Design the first gear of a toy's drive, fixed on a small motor's knurled 2 mm shaft, which stands 9.4 mm out of the motor's face past a boss 1.7 mm high. It drives a 30-tooth plastic gear of module 0.5, 20° pressure angle and profile shift -0.35, at 10 mm centres and a ratio of 3:1; that gear lies between 2.1 and 4.1 mm from the motor's face, and a cover closes the room at 12.3 mm. The motor runs at 9,000 rpm with 0.7 mN m, and 1.25 at most, in a lightly greased box, and 200,000 pinions are needed a year.

The ratio and centre distance leave ten teeth of module 0.5. So few teeth would be undercut at the root, so I shift the profile by +0.35, which removes most of that, balances the mating gear's -0.35 and keeps the centres at 10 mm. The root circle grows to 4.1 mm and leaves about 1 mm of wall round the shaft.

Acetal runs quietly against a plastic gear with little grease, and moulding gives finished teeth at 200,000 a year. The load is small: 1.25 N mm at 2.5 mm radius is 0.5 N on a tooth.

The grip on the shaft sets the length. The mating gear is only 2 mm wide, but I make the pinion 4 mm long to double the hold. Its bore is 1.98 mm, a light press on the 2 mm shaft before the knurl bites, with a 0.3 mm lead-in at the end that goes on first.

The model, in OpenSCAD:

```openscad
// Motor pinion. Z runs outward from its end nearer the motor, which sits 2.2 mm from the motor's face.

$fn = 96;
eps = 0.01;

PRESS = 0.02;
LEAD = 0.3;
AXLE_D = 2;
MODULE = 0.5;
PINION_TEETH = 10;
SHIFT = 0.35;
BACKLASH = 0.05;
PINION_W = 4;
ARC_STEPS = 12;

function polar(r, angle) = r * [cos(angle), sin(angle)];

// Centre of the circle through three points.
function arc_centre(a, b, c) =
    let (u = b - a, v = c - a, d = 2 * (u.x * v.y - u.y * v.x))
    a + [v.y * (u * u) - u.y * (v * v), u.x * (v * v) - v.x * (u * u)] / d;

// Points along the arc from a through b to c, for arcs under half a turn.
function arc(a, b, c) =
    let (
        o = arc_centre(a, b, c),
        start = atan2(a.y - o.y, a.x - o.x),
        end = atan2(c.y - o.y, c.x - o.x),
        sweep = (end - start + 540) % 360 - 180
    )
    [for (i = [0:ARC_STEPS]) o + polar(norm(a - o), start + sweep * i / ARC_STEPS)];

// Involute teeth of 20 degrees; with phase 0 a tooth points along X.
module gear_outline(teeth, shift, phase = 0) {
    pitch = MODULE * teeth / 2;
    pressure = 20;
    base = pitch * cos(pressure);
    tip = pitch + MODULE * (1 + shift);
    root = pitch - MODULE * (1.25 - shift);
    thick = MODULE * (PI / 2 + 2 * shift * tan(pressure)) - BACKLASH;

    function half(r) =
        let (roll = acos(min(base / r, 1)))
        (thick / (2 * pitch) + tan(pressure) - tan(roll)) * 180 / PI - pressure + roll;

    low = max(base, root);
    radii = [low, (low + tip) / 2, tip];

    polygon([
        for (k = [0:teeth - 1])
            let (
                middle = 360 * (k + phase) / teeth,
                rise = [for (r = radii) polar(r, middle - half(r))],
                fall = [for (r = radii) polar(r, middle + half(r))]
            )
            each concat(
                base > root ? [polar(root, middle - half(low))] : [],
                arc(rise[0], rise[1], rise[2]),
                arc(fall[2], fall[1], fall[0]),
                base > root ? [polar(root, middle + half(low))] : []
            )
    ]);
}

// A straight seat through the part, with a lead-in at z = 0.
module bore(depth, d) {
    rotate_extrude()
        polygon([
            [0, -eps],
            [d / 2 + LEAD + eps, -eps],
            [d / 2, LEAD],
            [d / 2, depth + eps],
            [0, depth + eps]
        ]);
}

difference() {
    linear_extrude(PINION_W)
        gear_outline(PINION_TEETH, SHIFT, 0.5);
    bore(PINION_W, AXLE_D - PRESS);
}
```
